We need a carrier for the three circuit boards inside a sealed crawler hull, above its motors.

The bay is 206 x 40 mm, with a ledge 3 mm wide along each long side to lie on. Take the bay's centre as datum, x lengthwise. Four M3 threads in the motor brackets, level with the ledges, stand at x = ±22, y = ±7.

The boards stand on bought clinching standoffs, M2.5, which need 4.2 mm holes in sheet of at least 1 mm. All are at y = ±14.5, with x at 31.5 and 86.5 for the power board, -48.5 and 20.5 for the controller, and -88.5 and -59.5 for the modem. A soft pad under the power board hands its heat to the carrier.

Leads climb past both ends, so leave 8 mm free there. The hull is dry inside but gets knocked about. 150 a year.

Everything this carrier touches lies in one plane, so a flat laser-cut blank does the job with no bends and no tooling. Aluminium 5052 suits clinched standoffs and spreads the power board's heat.

The blank is 186 x 39 mm. The width leaves 0.5 mm of play on each side of the bay and rests 2.5 mm on each ledge. The length leaves 10 mm at each end for the leads. Corners are R3.

The sheet is 2 mm thick, twice what the standoffs need. That keeps the long ends beyond the screws stiff under knocks, and it conducts heat better than thinner sheet.

Twelve 4.2 mm holes take the standoffs, and four of 3.4 mm clear the M3 screws. Those screws sit near the middle, so the ledges carry the ends from below, but nothing holds them down: each reaches 71 mm past its screws. Taking 50 g of sheet and board on an end and a knock of 50 times gravity, 25 N spread along it lifts the tip by about 0.6 mm and stresses the sheet to some 40 MPa, far below its yield of about 190 MPa. The ends may rap on the ledges, but they don't bend for good. The cut edges are tumbled, because leads pass over them.

The model, in FreeCAD:

```python
"""Tray."""

import FreeCAD as App
import Part
from FreeCAD import Vector

CLEAR = {1.6: 1.8, 2: 2.4, 2.5: 2.9, 3: 3.4, 4: 4.5, 6: 6.6}
STUD_D = 4.2
MOTOR_X = 25
BRACKET_T = 6
TRAY_SCREWS = (-7, 7)
TRAY_L = 186
TRAY_W = 39
TRAY_T = 2
BOARD_W, BOARD_INSET = 36, 3.5
POWER_X, POWER_L, CONTROL_X, CONTROL_L, MODEM_X, MODEM_L = 59, 62, -14, 76, -74, 36


def drilled(d, depth, at):
    x, y = at
    return Part.makeCylinder(d / 2, depth + 2, Vector(x, y, -1))


def rounded(width, height, radius, thickness):
    plate = Part.makeBox(width, height, thickness, Vector(-width / 2, -height / 2, 0))
    corners = [e for e in plate.Edges if abs(e.CenterOfMass.z - thickness / 2) < 1e-6]
    return plate.makeFillet(radius, corners)


def grid(width, height):
    return [(s * width / 2, t * height / 2) for s in (-1, 1) for t in (-1, 1)]


def board_holes(length):
    return grid(length - 2 * BOARD_INSET, BOARD_W - 2 * BOARD_INSET)


TRAY_STUDS = [(at + x, y) for at, length in ((POWER_X, POWER_L), (CONTROL_X, CONTROL_L), (MODEM_X, MODEM_L)) for x, y in board_holes(length)]
TRAY_HOLES = [(s * (MOTOR_X - BRACKET_T / 2), y) for s in (-1, 1) for y in TRAY_SCREWS]

tray = rounded(TRAY_L, TRAY_W, 3, TRAY_T)
holes = [drilled(STUD_D, TRAY_T, at) for at in TRAY_STUDS]
holes += [drilled(CLEAR[3], TRAY_T, at) for at in TRAY_HOLES]
tray = tray.cut(holes)

result = tray
Part.show(result)
```
